This is the moving post of a chair's height-adjustable armrest. Its lower end, centred, is the datum, with the arm at its lowest. It slides 68 mm up a fixed steel upright, 50 × 8 mm, that ends at height 158. An 8 mm cross pivot, 30 mm long under its head, sits at height 172, 7.5 mm behind centre, and carries the load into two steel links. Links and trigger are 14 mm wide together; the trigger reaches 62 mm forward at height 179 and must be reached from the front. The pad's steel plate lies at height 193, with M4 threads 82 mm ahead and behind. A trim band, 14 mm tall with a 20.2 × 62.2 mm opening, snaps on at the foot by two barbs, 5 mm wide, at heights 7 to 10.5. Loads: 500 N down, or 270 N sideways at height 214.5, which the raised arm lifts to 282.5. 40,000 a year.

A hollow post with this much detail has to be moulded, and PP-GF30 gives the stiffness. The body is 23 × 65 mm. Raised, it still covers 90 mm of the upright. Just above the steel the sideways push bends it with 270 × 124.5 = 33.6 Nm, about 12 MPa.

Two side halves form the outside. One long core draws out of the top, so the hollow narrows downwards. Six ribs, 96 mm tall, guide the steel with 0.35 mm of play, so the long walls between them needn't be accurate.

Bosses widen the post to 30 mm at the pivot, to suit its length. A 16 mm wide opening lets the trigger out at the front. The head flares into a 200 × 38 mm flange that reaches the pad's screws, hollowed 5.3 mm deep to keep the walls thin. The foot steps in to 20 × 62 mm for the band, with two windows for its barbs.

The model, in CadQuery:

```python
"""Arm sleeve."""

import math

import cadquery as cq

POST_T = 23
POST_W = 65
SLEEVE_H, SEAM_Z, FLANGE = 193, 146, (38, 200, 8)
FLARE = [(160, POST_T, POST_W), (173, 26, 80), (186, 32, 116)]  # height, thickness, width
FLARE_BORE = [(160, 18.8, 59.4), (173, 21, 73), (SLEEVE_H, 29, 120)]
SPIGOT, RIB_Y, RIB_W, RIB_H, GUIDE_PLAY, SCREW_SEAT = (20, 62), 19.5, 2.8, 96, 0.35, (11, 8.5)
TRAY = (33, 195, 5.3)  # the flange is hollow round the screws' bosses
BAND_H = 14
BARB_W = 5
BARB_H = 3.5
BRACKET_W = 50
BRACKET_T = 8
NOTCH_DEPTH = 7.5
PIVOT_Z = 172
ARM_PIN = 8
PIVOT_L = 30
PIVOT_BOSS = 18
LOCK_PIN_L = 14
TRIGGER_Y = 62
TRIGGER_Z = 179
PAD_SCREW_D = 4
PAD_SCREW_Y = 82


def oval(*rows, flat=0):
    """A loft through ovals (z, thickness, width), with or without a flat on their ends."""
    sections = []
    for z, thick, wide in rows:
        plane = cq.Workplane("XY", origin=(0, 0, z))
        if flat:
            section = plane.rect(flat, wide - thick + flat).offset2D((thick - flat) / 2)
        else:
            section = plane.slot2D(wide, thick, 90)
        sections.append(section.val())
    return cq.Workplane(obj=cq.Solid.makeLoft(sections))


def sleeve_room():
    """The hollow of the sleeve, less its guide ribs and the pivot's pads, with the trigger's window and the flange's tray."""
    x, y, flat, (neck, thick, wide) = BRACKET_T / 2 + GUIDE_PLAY, BRACKET_W / 2 + GUIDE_PLAY, RIB_W + 0.4, FLARE_BORE[0]
    draft = 2 * neck * math.tan(math.radians(0.55))
    room = oval((0, thick - draft, wide - draft), (neck, thick, wide), flat=flat)
    room = room.union(oval(*FLARE_BORE, flat=flat))

    rib_top = RIB_W / 2 - RIB_H / math.tan(math.radians(89.45))
    rib = (
        cq.Workplane("YZ")
        .polyline([(-RIB_W / 2, 0), (RIB_W / 2, 0), (rib_top, RIB_H), (-rib_top, RIB_H)])
        .close()
        .extrude(8)
    )
    places = [(s * x, k * RIB_Y, 90 - 90 * s) for s in (1, -1) for k in (1, -1)] + [(0, s * y, 90 * s) for s in (1, -1)]
    for rib_x, rib_y, angle in places:
        room = room.cut(rib.rotate((0, 0, 0), (0, 0, 1), angle).translate((rib_x, rib_y, 0)))

    pads = (
        cq.Workplane("XY", origin=(0, 0, neck))
        .pushPoints([(s * (thick + 0.1), -NOTCH_DEPTH) for s in (1, -1)])
        .rect(thick, PIVOT_BOSS)
        .extrude(PIVOT_Z + PIVOT_BOSS / 2 - 1 - neck, taper=0.6)
    )
    window = (
        cq.Workplane("XY", origin=(0, (TRIGGER_Y + 3) / 2, SLEEVE_H))
        .rect(LOCK_PIN_L + 2, TRIGGER_Y + 3)
        .extrude(TRIGGER_Z - 12 - SLEEVE_H, taper=1)
    )

    draft = 2 * TRAY[2] * math.tan(math.radians(1))
    tray = oval(
        (SLEEVE_H - TRAY[2], TRAY[0] - draft, TRAY[1] - draft),
        (SLEEVE_H, TRAY[0], TRAY[1]),
        flat=TRAY[0] - 2 * 9.5,
    )
    bosses = (
        cq.Workplane("XY", origin=(0, 0, SLEEVE_H))
        .pushPoints([(0, s * PAD_SCREW_Y) for s in (1, -1)])
        .circle(SCREW_SEAT[0] / 2)
        .extrude(-TRAY[2], taper=-1)
    )
    return room.cut(pads).union(window).union(tray.cut(bosses))


sleeve = cq.Workplane("XY").slot2D(SPIGOT[1], SPIGOT[0], 90).extrude(BAND_H)
sleeve = sleeve.union(
    cq.Workplane("XY", origin=(0, 0, BAND_H)).slot2D(POST_W, POST_T, 90).extrude(FLARE[0][0] - BAND_H)
)
sleeve = sleeve.union(oval(*FLARE))

flange = (
    cq.Workplane("XY", origin=(0, 0, SLEEVE_H))
    .rect(*FLANGE[:2])
    .extrude(-2 * FLANGE[2])
    .edges("|Z")
    .fillet(12)
)
underside = (  # the flange's underside has draft
    cq.Workplane("XZ", origin=(0, 0, SLEEVE_H))
    .polyline([(-20, 0), (-20, -FLANGE[2]), (0, -FLANGE[2] - 0.35), (20, -FLANGE[2]), (20, 0)])
    .close()
    .extrude(FLANGE[1], both=True)
)
sleeve = sleeve.union(flange.intersect(underside))

screws = cq.Workplane("XY", origin=(0, 0, SLEEVE_H)).pushPoints([(0, s * PAD_SCREW_Y) for s in (1, -1)])
sleeve = sleeve.union(screws.circle(SCREW_SEAT[0] / 2).extrude(-SCREW_SEAT[1]))
screws = cq.Workplane("XY", origin=(0, 0, SLEEVE_H)).pushPoints([(0, s * PAD_SCREW_Y) for s in (1, -1)])
sleeve = sleeve.cut(screws.circle(PAD_SCREW_D / 2 + 0.25).extrude(-SCREW_SEAT[1]))

seam = (  # the seam under the head
    cq.Workplane("XY", origin=(0, 0, SEAM_Z))
    .slot2D(POST_W + 2, POST_T + 2, 90)
    .extrude(1)
    .cut(cq.Workplane("XY", origin=(0, 0, SEAM_Z)).slot2D(POST_W - 0.8, POST_T - 0.8, 90).extrude(1))
)
sleeve = sleeve.cut(seam)

pivot = (
    cq.Workplane("YZ")
    .center(-NOTCH_DEPTH, PIVOT_Z)
    .circle(PIVOT_BOSS / 2 + 0.25)
    .extrude(PIVOT_L / 2, both=True, taper=1)
)
sleeve = sleeve.union(pivot).cut(sleeve_room())

pin_hole = (
    cq.Workplane("YZ")
    .center(-NOTCH_DEPTH, PIVOT_Z)
    .circle(ARM_PIN / 2 + 0.1)
    .extrude(POST_T, both=True)
)
barb_holes = (
    cq.Workplane("YZ")
    .center(0, (BAND_H + BARB_H) / 2)
    .rect(BARB_W + 0.4, BARB_H + 0.2)
    .extrude(POST_T, both=True)
)
result = sleeve.cut(pin_hole).cut(barb_holes)
```
